About 12 kg of electrical units must stand upright in a cabinet bay 390 mm wide, with 71 mm from their mounting face to the wall behind and 1,000 mm of height. Datum: the middle of that face, at the deck. The deck has three M6 threads, 120 mm apart and 28 mm in front. A stay behind offers two M5 nuts, 180 apart, at height 910. Units, width × height at (x, height): 178 × 280 at (−70, 200); 70 × 200 at (100, 200); 55 × 170 at (−125, 470); 210 × 150 at (45, 470). Their M4 screws lie 8 mm above and below each body, on its middle line or, on the two widest, 15 mm in from each side. Two rails at 660 and 800 have M4 at x ±150. Everything is fitted from the front, and the face must earth the units. Quantity: 200 a year.

The units need a flat, conductive face with threads that work from the front. I bend the panel from 2 mm galvanised sheet. It needs no paint, so metal touches metal.

Two millimetres is too thin for M4 threads, so sixteen 5.4 mm holes take clinch nuts, pressed in from behind.

The panel is 340 mm wide and 930 high. Flanges 30 mm deep run back along both sides and stiffen it, well inside the 71 mm available. At the bottom a foot folds forward 45 mm, where a spanner can reach its three screws. The flanges start 12 mm up, and the foot is 8 mm narrower at each side, so the bends don't meet.

The holes for the stay are 6.6 mm for M5 screws. That float lets the panel be bolted to the deck first and tied at the top afterwards.

The model, in CadQuery:

```python
"""Mounting panel. Its front is z = 0, with y up from the deck."""

import cadquery as cq

CLEAR = {2.5: 2.9, 3: 3.4, 4: 4.5, 5: 5.5, 6: 6.6, 8: 9.0, 10: 11.0, 12: 13.5}
CLINCH_HOLE = {4: 5.4, 5: 6.4}
DECK_Z = 120
SHEET = 2
BOARD_W, BOARD_H, DIN_Z = 340, 930, (660, 800)  # mounting panel
STAY_Z, STAY_SCREWS = 1030, 180  # ties the panel's top to the far wall
DIN_L, UNIT_EAR = 320, 16  # the units are screwed on from the front, by their ears
UNITS = {
    "Arm supply": ((-70, 200), 178, 280, 84),
    "Shunt regulator": ((100, 200), 70, 200, 50),
    "Lift servo drive": ((-125, 470), 55, 170, 150),
    "Robot controller": ((45, 470), 210, 150, 60),
}


def span(width):
    return (-width / 2, width / 2)


def panel_feet():
    return [(dx, 28) for dx in (-120, 0, 120)]


def unit_holes(width, height):
    return [(x, y) for x in (span(width - 30) if width > 100 else (0,)) for y in span(height + UNIT_EAR)]


def din_holes():
    return [(x, y) for y in DIN_Z for x in span(DIN_L - 20)]


def panel_holes():
    units = [
        (at[0] + x, at[1] + y)
        for at, width, height, _ in UNITS.values()
        for x, y in unit_holes(width, height)
    ]
    return units + din_holes()


def stay_holes():
    return [(x, STAY_Z - DECK_Z) for x in span(STAY_SCREWS)]


half = BOARD_W / 2
corner = (True, False, False)

# Front sheet with its two sides folded back
panel = (
    cq.Workplane("XY", origin=(0, 12, -30))
    .box(BOARD_W, BOARD_H - 12, 30, centered=corner)
    .edges("|Y and >Z")
    .fillet(2 * SHEET)
)
inside = (
    cq.Workplane("XY", origin=(0, 12, -30))
    .box(BOARD_W - 2 * SHEET, BOARD_H - 12, 30 - SHEET, centered=corner)
    .edges("|Y and >Z")
    .fillet(SHEET)
)
panel = panel.cut(inside)

# Foot folded forward along the deck
foot_width = 2 * (half - 2 * SHEET - 4)
foot = (
    cq.Workplane("XY", origin=(0, 0, -SHEET))
    .box(foot_width, 12, 45 + SHEET, centered=corner)
    .edges("|X and <Y and <Z")
    .fillet(2 * SHEET)
)
above = (
    cq.Workplane("XY", origin=(0, SHEET, 0))
    .box(foot_width, 12 - SHEET, 45, centered=corner)
    .edges("|X and <Y and <Z")
    .fillet(SHEET)
)
panel = panel.union(foot.cut(above))

# Holes for the units and rails, the stay and the deck screws
panel = (
    panel
    .cut(cq.Workplane("XY").pushPoints(panel_holes()).circle(CLINCH_HOLE[4] / 2).extrude(SHEET + 1, both=True))
    .cut(cq.Workplane("XY").pushPoints(stay_holes()).circle(CLEAR[6] / 2).extrude(SHEET + 1, both=True))
    .cut(cq.Workplane("XZ").pushPoints(panel_feet()).circle(CLEAR[6] / 2).extrude(SHEET + 1, both=True))
)

result = panel
```
